The cross tubes of a survey boat are flat ovals, 50.8 x 19.05 mm with 2 mm walls, and M8 fasteners clamp straight through their 19.05 mm height. This piece keeps a tube from being squashed at each fastener, under a preload of up to 10 kN. The upper wall has a 9 mm hole; the lower wall may be bored to suit, up to 14 mm. Below the tube the joint bears on a washer of 16 mm or a flange of 17 mm. The piece must stay put when the fastener is out, since the boat is taken apart often, beside salt water. A year's boats take 160.

The preload has to pass from wall to wall without bending 2 mm of aluminium. I put a short column round the bolt, turned from 6061-T6 bar, the same alloy as the tube, so neither corrodes the other.

It is 17.05 mm long: the tube's height less one wall. It enters through the lower wall, stops under the upper one and ends flush with the tube's lower face, where it meets the washer or flange directly. The bore is 9 mm, the usual clearance for M8. At 12.56 mm outside, the section is about 60 mm², so 10 kN gives 166 MPa, and about 240 MPa on the chamfered end, below the alloy's typical yield of 276.

The lower wall is bored 12.5 mm. The sleeve is knurled there, and its 0.06 mm of interference holds it when the bolt is drawn. A 0.5 mm chamfer on the leading end starts it in the hole.

CAD program (FreeCAD, mm):

```python
"""Crush sleeve. Knurled where it sits in the lower wall of its tube."""

import FreeCAD as App
import Part
from FreeCAD import Vector

CLEAR = {3: 3.4, 4: 4.5, 5: 5.5, 6: 6.6, 8: 9}
TUBE_H = 19.05
TUBE_WALL = 2
SLEEVE_D, SLEEVE_GRIP = 12.5, 0.06  # sleeves in the tubes


def turn(points):
    """A solid turned about Z from a profile of (radius, height) points."""
    corners = [Vector(r, 0, z) for r, z in points]
    face = Part.Face(Part.makePolygon(corners + corners[:1]))
    return face.revolve(Vector(0, 0, 0), Vector(0, 0, 1), 360)


SLEEVE_R, SLEEVE_L = (SLEEVE_D + SLEEVE_GRIP) / 2, TUBE_H - TUBE_WALL
SLEEVE = [(CLEAR[8] / 2, 0), (SLEEVE_R, 0), (SLEEVE_R, SLEEVE_L - 0.5), (SLEEVE_R - 0.5, SLEEVE_L), (CLEAR[8] / 2, SLEEVE_L)]

result = turn(SLEEVE)
Part.show(result)
```
